Two filter screens stand across an opening inside a coolant tank and are pulled up by hand for washing, one at a time. Design the upright that holds their ends. There is one at each side of the opening, and the same part should serve both, 300 a year.

The opening is 560 mm wide, between the edges of two 3 mm steel partitions that are welded to the tank floor. The screens are stainless sheet, 1.5 mm thick and 538 mm long. They stand on the floor 14 mm apart, middle to middle, and equally either side of the partitions' line. The lid's underside is 175 mm above the floor, and the coolant stands about 80 mm deep.

No gap beside a screen may let through anything thicker than 2 mm. Even so, the screens have to slide freely when they are dirty and the steel is painted. The only load is the push of slowly moving coolant.

What matters here is a groove that is loose enough for a dirty screen and tight enough for the filter. A groove 3 mm wide leaves a 1.5 mm screen at most 1.5 mm of gap, under the 2 mm limit even before paint.

The guide is sawn from 20 × 30 mm S235 flat bar, and both grooves are cut with a slitting saw. A solid bar stays straight and gives a thick edge to weld to the partition.

The grooves are 10 mm deep, which leaves 540 mm between their floors across the opening. A 538 mm screen then has 1 mm at each end and can't slip out sideways. They are 14 mm apart, with 11 mm of metal between them and 6.5 mm outside. The section is symmetrical, so turning the bar round makes it fit the other side. It is 170 mm tall, 5 mm short of the lid. Above it the screens' ends stand 11 mm clear of the partitions, but that is some 90 mm above the coolant, so nothing gets past them there.

The model, in OpenSCAD:

```openscad
// Screen guide. Its back lies at x = 0, its grooves open toward +x

$fn = 96;

SHEET = 3;
TANK_H = 178;
SCREEN_APART = 14;
SCREEN_GUIDE = [20, 30];
SCREEN_GROOVE = [10, 3];
SIDES = [-1, 1];
eps = 0.01;

module guide() {
    linear_extrude(height = TANK_H - SHEET - 5)
        difference() {
            translate([0, -SCREEN_GUIDE[1] / 2])
                square(SCREEN_GUIDE);
            for (s = SIDES)
                translate([SCREEN_GUIDE[0] - SCREEN_GROOVE[0], s * SCREEN_APART / 2 - SCREEN_GROOVE[1] / 2])
                    square([SCREEN_GROOVE[0] + eps, SCREEN_GROOVE[1]]);
        }
}

guide();
```
